Needed: the inner shell of a transformer's 400 V foil coil, 1,800 a year. It separates the foil from the earthed core limb. Datum: the limb's axis; +y is the rear.

1. The foil's bore is an oblong: two half-circles of radius 76 about y -46 and y 62, joined by straight sides. The rear half-circle is cut flat at y 126.
2. On this flat a copper bar, 80 wide and 6 thick, lies inside the foil with its front face at y 120. The shell must back it.
3. The banded limb is 122 wide and reaches y ±116.
4. The foil is 560 high; the finished coil is 590 high, ends included.
5. In a short circuit the foil presses inward with about 0.7 MPa. Two props, each 16 wide and as high as the coil, take this load on each straight side, which is 108 long.
6. It withstands 3 kV AC to the limb and 155 °C.

The shell needs little thickness for 3 kV, but it must pass the foil's inward push to the props. On one straight side that is 0.7 x 108 x 560 = 42 kN. Spread over two props of 16 x 590, it squeezes the wall with 2.2 MPa, which cured glass laminate bears easily.

So I wind prepreg glass cloth on a mandrel to a wall of 2 mm and cure it. The outside follows the foil's bore. At the rear it is cut flat at y 120, which gives a seat 98 wide for the 80 wide bar. Inside, the flat lies at y 118, 2 clear of the limb. A thicker wall would use up that gap.

The shell runs the full 590, so it stands 15 past the foil at each end. That lengthens the surface path from foil to core and gives the coil's end filling a wall to set against.

CAD program (FreeCAD, mm):

```python
"""LV former."""

import math

import FreeCAD as App
import Part
from FreeCAD import Vector

COIL_H = 590
ARC_FRONT, ARC_REAR = -46, 62  # centres of the oblong coils' ends; the rear one leaves room for the LV bars
LV_R = 76
LV_FLAT = 126  # flat of the bore, on which the start bar lies
FORMER_T = 2
BAR_T = 6


def oblong(r, rear_flat):
    """A coil's outline at radius r, with a flat where a bar lies."""
    z = -COIL_H / 2
    a = math.asin((rear_flat - ARC_REAR) / r)
    x = r * math.cos(a)
    rear = Part.Circle(Vector(0, ARC_REAR, z), Vector(0, 0, 1), r)
    outline = [
        Part.Arc(Vector(-r, ARC_FRONT, z), Vector(0, ARC_FRONT - r, z), Vector(r, ARC_FRONT, z)),
        Part.LineSegment(Vector(r, ARC_FRONT, z), Vector(r, ARC_REAR, z)),
        Part.ArcOfCircle(rear, 0, a),
        Part.LineSegment(Vector(x, rear_flat, z), Vector(-x, rear_flat, z)),
        Part.ArcOfCircle(rear, math.pi - a, math.pi),
        Part.LineSegment(Vector(-r, ARC_REAR, z), Vector(-r, ARC_FRONT, z)),
    ]
    return Part.Face(Part.Wire([c.toShape() for c in outline]))


height = Vector(0, 0, COIL_H)
former = oblong(LV_R, rear_flat=LV_FLAT - BAR_T).extrude(height)
former = former.cut(oblong(LV_R - FORMER_T, rear_flat=LV_FLAT - BAR_T - FORMER_T).extrude(height))

result = former
Part.show(result)
```
